Three valves steer the hydraulic tail of an underwater drone. This part joins them to the pump and to the oil bores in the hull's aft bulkhead.

Datum: the bulkhead's dry face is x = 24, with x forward, y to port and z up.

- Bulkhead: oil bores of 4 mm at y = 34 and 56, at heights z = 25, 44 and 63. M4 threads at y = 13 and 67, at the same heights.
- Valves: one at each height, 66 mm wide and 18 high. Ports face aft and bring their own seals, which need only a flat face: working ports at y = 34 and 56, pressure at 45, tank at 23. Screw holes at y = 13 and 67. Each is 52 mm long with its coils.
- The pump's body starts at x = 122. A cylinder of 34 mm diameter stands at y = 4, z = 91.
- Pump and tank hoses arrive from below, with G1/8 fittings.
- Flow 2.3 l/min; pressure 7.1 MPa; no outside leaks.
- 10 a year.

Twelve valve ports have to meet six bores and two hoses. Since the working ports already line up with the bulkhead's bores, they go straight through the block. Only pressure and tank need galleries.

The block is milled from 6061, 66 x 60 x 24 mm. Drilled aluminium suits ten a year and bears the pressure easily. Two 6 mm galleries rise from below at y = 45 and 23, in the middle of the thickness, and end blind just above the top valve's ports. No cross-drillings need plugging. Each keeps 6 mm of metal to the nearest working port, or 4.6 mm beside its tapped end. At 2.3 l/min the oil moves at 1.4 m/s in a gallery and 3 m/s in a 4 mm port. Their lower ends are tapped G1/8.

On the bulkhead's side, each working port has an O-ring seat of 8 mm, 1.15 deep. All six under 7.1 MPa lift with 6 x 50 mm² x 7.1 = 2.1 kN, or 360 N for each M4 screw. The screws pass through valve and block together, by 4.5 mm holes.

The part in build123d (millimetres):

```python
"""Manifold. Pressure and tank galleries run up from below; each valve's two working ports go straight through."""

from build123d import *

PITCH = {3: 0.5, 4: 0.7, 5: 0.8, 6: 1.0, 8: 1.25, 10: 1.5, 12: 1.75, 9.73: 0.907, 13.16: 1.337}
G18 = 9.73
CLEAR = {3: 3.4, 4: 4.5, 5: 5.5, 6: 6.6, 10: 11}
HULL_AFT = 16
FLANGE = 10
SPIGOT = 8
BULKHEAD_OUT, BULKHEAD_IN = HULL_AFT - FLANGE, HULL_AFT + SPIGOT
VALVES_Z, OIL_A, OIL_B, OIL_P, OIL_T, VALVE_SCREWS_Y = (25, 44, 63), 34, 56, 45, 23, (13, 67)
MANIFOLD_T = 24
MANIFOLD_Y = (7, 73)
MANIFOLD_Z = (13, 73)
GALLERY_D = 6
OIL_D = 4
OIL_SEAL_D, OIL_SEAL_H = 8, 1.15
FORE = (1, 0, 0)
AFT = (-1, 0, 0)
PORT = (0, 1, 0)
UP = (0, 0, 1)
DOWN = (0, 0, -1)
CUT = Mode.SUBTRACT


def facing(x, y, z, way=UP):
    """A place on a face; way points out of the material."""
    return Plane((x, y, z), x_dir=PORT if way[0] else FORE, z_dir=way).location


def lifted(places, by):
    return [place * Pos(0, 0, by) for place in places]


def half_section(points):
    """The face that a turned piece is revolved from: (radius, z) round its outline."""
    return Face(Wire.make_polygon([(r, 0, z) for r, z in points]))


def sink(places, outline):
    """Cuts a stepped hole at each place: (radius, depth) from its mouth down."""
    tool = Solid.revolve(half_section([(0, -outline[0][1]), *((r, -depth) for r, depth in outline)] + [(0, -outline[-1][1])] * (outline[-1][0] > 0)), 360, Axis.Z)
    with Locations(*places):
        add(tool, rotation=(0, 0, 50), mode=CUT)


def holes(places, d, depth, above=0):
    sink(places, [(d / 2, -above), (d / 2, depth)])


def drilled(places, d, depth):
    sink(places, [(d / 2, 0), (d / 2, depth), (0, depth + 0.3 * d)])


def core_size(d):
    return round((d - PITCH[d]) * 20) / 20


def core_depth(d, depth):
    return round(depth + 3 * PITCH[d], 1)


def tapped(places, d, depth):
    """Blind threads, plain at the major diameter, with the tap drill's hole below them."""
    r, deep = core_size(d) / 2, core_depth(d, depth)
    sink(places, [(d / 2, 0), (d / 2, depth), (r, depth), (r, deep), (0, deep + 0.6 * r)])


def rounded(points):
    """A flat outline through (x, y) or (x, y, corner radius)."""
    face = Face(Wire.make_polygon([p[:2] for p in points]))
    face = face if face.normal_at().Z > 0 else -face
    for x, y, r in (p for p in points if len(p) > 2):
        face = face.fillet_2d(r, [face.vertices().sort_by_distance((x, y, 0))[0]])
    return face


def oblong(x0, x1, y0, y1, r):
    return rounded([(x0, y0, r), (x1, y0, r), (x1, y1, r), (x0, y1, r)])


def across(x):
    """The plane of a section: its x is the body's y, its y the body's z."""
    return Plane.YZ.offset(x)


HOSE_PORTS = [facing(BULKHEAD_OUT, y, z, AFT) for z in VALVES_Z for y in (OIL_A, OIL_B)]
VALVE_HOLES = [facing(BULKHEAD_IN, y, z, FORE) for z in VALVES_Z for y in VALVE_SCREWS_Y]
GALLERIES = [facing(BULKHEAD_IN + MANIFOLD_T / 2, y, MANIFOLD_Z[0], DOWN) for y in (OIL_P, OIL_T)]
GALLERY_L = VALVES_Z[-1] + 3 - MANIFOLD_Z[0]


def manifold_outline():
    return oblong(*MANIFOLD_Y, *MANIFOLD_Z, 4)


def oil_seats():
    return lifted(HOSE_PORTS, -FLANGE - SPIGOT)


face = BULKHEAD_IN + MANIFOLD_T
with BuildPart() as manifold:
    extrude(across(BULKHEAD_IN) * manifold_outline(), MANIFOLD_T)
    holes(lifted(VALVE_HOLES, MANIFOLD_T), CLEAR[4], MANIFOLD_T)
    sink(oil_seats(), [(OIL_SEAL_D / 2, 0), (OIL_SEAL_D / 2, OIL_SEAL_H), (OIL_D / 2, OIL_SEAL_H), (OIL_D / 2, MANIFOLD_T)])
    holes([facing(face, y, z, FORE) for z in VALVES_Z for y in (OIL_P, OIL_T)], OIL_D, MANIFOLD_T / 2)
    drilled(GALLERIES, GALLERY_D, GALLERY_L)
    tapped(GALLERIES, G18, 9)  # G1/8, ISO 228

result = manifold.part
```
